One plate carries the stage of a heated optical instrument under a collar in its case. From the sample's middle, the collar's opening runs from x -47 to 35 and y ±48; inserts sit at x -51.5 and 39.5, y ±36, and 3 mm pegs at the same x, y 0. The case walls stand at x -58 and 44. The plate enters from below past a boss whose corner, rounded at 2 mm, reaches x -48, y -50. It carries a sample holder (M3 at ±18.5, ±34.5), a heater unit (M3 at ±8, ±29) whose blocks rise through a 34 x 45 mm area, and a lamp frame (M3 at 0, ±42.5). Two 10 mm cable bushings sit at x -35.5 and 28, y 0, and a 7.4 x 5.75 mm socket at -25.5, -43.5. Two camera posts at x -37, y ±40, bring 110 N mm together; their 6 mm spigots have flats 5.4 mm apart and a third, 2.7 mm off centre, toward the other post. Twenty are made a year.

Every feature is a hole or an edge in one plane, so a flat laser-cut sheet does the whole job; only the two M3 threads for the lamp frame are added in a jig. Aluminium 5052, 3 mm thick, is stiff enough for the posts' small moment.

The outline is 98 x 104 mm. It laps the collar by 8 mm at the sides, where the screws are, and by 4 mm at the ends. One corner is cut by 8 mm, which lets the plate pass the boss on its way in. The 3.6 mm holes fit over the pegs and locate the plate while the screws start.

The post holes do more than locate. Each is 6.2 mm round with two opposite flats that stop the post turning, and a third meant to admit it in one direction only. That third flat is no sure guard: as drawn, it keeps out a post turned a quarter or half round by only about 0.1 mm, and edges cut 0.05 mm wide, well within a laser's tolerance, let it in. Before each post is fastened, look at its spigot from below and see that the third flat faces the other post.

CAD program (CadQuery, mm):

```python
"""Stage plate."""

import math
import cadquery as cq

CLEAR = {2: 2.4, 2.5: 2.9, 3: 3.4}  # clearance holes


def corners(dx, dy, x=0, y=0):
    return [(x + i * dx / 2, y + j * dy / 2) for i in (-1, 1) for j in (-1, 1)]


STAGE_X = 61
NEST_WINDOW = (34, 45, 3.5)
NEST_SCREWS = corners(37, 69)
CARRIER_SCREWS = corners(16, 58)
STAGE_T, STAGE_PX, STAGE_L, STAGE_CUT = 3.04, (-55, 43), 104, 8
STAGE_SCREWS = [(x, y) for x in (-51.5, 39.5) for y in (-36, 36)]
STAGE_PEGS = [(-51.5, 0), (39.5, 0)]
PEG_HOLE = 3.6
ROWS = [(-37.5, 1), (30, -1)]  # x of the lamp frame's two inner faces, and the way each looks
ROW_WAY_OUT, ROW_WAY_D = 2, 10  # inward from those faces, and diameter: the lamp cables' plugs pass before the split bushings go in
ROW_WAYS = [(x + way * ROW_WAY_OUT, 0) for x, way in ROWS]
LIGHT_SCREWS = [(0, -42.5), (0, 42.5)]
LAMP_WAY = (-25.5, -43.5)
PANEL_PLAY = 0.15
POST_X = 24
POST_SPAN = 80
POST_D = 8
SPIGOT_D = 6
SPIGOT_FLAT = 2.7
XH_PITCH = 2.5
XH_DEPTH = 5.75
POSTS = [(POST_X - STAGE_X, s * POST_SPAN / 2) for s in (-1, 1)]
STAGE_OUTLINE = [
    (STAGE_PX[0] + STAGE_CUT, -STAGE_L / 2), (STAGE_PX[1], -STAGE_L / 2), (STAGE_PX[1], STAGE_L / 2),
    (STAGE_PX[0], STAGE_L / 2), (STAGE_PX[0], STAGE_CUT - STAGE_L / 2),
]


def xh_width(poles):
    return (poles - 1) * XH_PITCH + 4.9


def rounded_window(width, height, radius, x=0, y=0):
    return cq.Workplane("XY").center(x, y).rect(width, height).extrude(STAGE_T).edges("|Z").fillet(radius)


def spigot_hole(x, y):
    flat = SPIGOT_FLAT + 0.1
    flats = (
        cq.Workplane("XY")
        .center(x, y + math.copysign((POST_D / 2 - flat) / 2, y))
        .rect(2 * flat, POST_D / 2 + flat)
        .extrude(STAGE_T)
    )
    return cq.Workplane("XY").center(x, y).circle(SPIGOT_D / 2 + 0.1).extrude(STAGE_T).intersect(flats)


plate = (
    cq.Workplane("XY")
    .polyline(STAGE_OUTLINE).close()
    .extrude(STAGE_T)
    .edges("|Z").fillet(2)
    .cut(rounded_window(*NEST_WINDOW))
    .cut(rounded_window(xh_width(2) + 2 * PANEL_PLAY, XH_DEPTH + 2 * PANEL_PLAY, 0.3, *LAMP_WAY))
)

plate = (
    plate.faces(">Z").workplane(origin=(0, 0, STAGE_T))
    .pushPoints(ROW_WAYS).hole(ROW_WAY_D)
    .pushPoints(STAGE_SCREWS + NEST_SCREWS + CARRIER_SCREWS).hole(CLEAR[3])
    .pushPoints(STAGE_PEGS).hole(PEG_HOLE)
    .pushPoints(LIGHT_SCREWS).hole(3)
)

for x, y in POSTS:  # two opposite flats clock each post, and the third faces the other post
    plate = plate.cut(spigot_hole(x, y))

result = plate
```
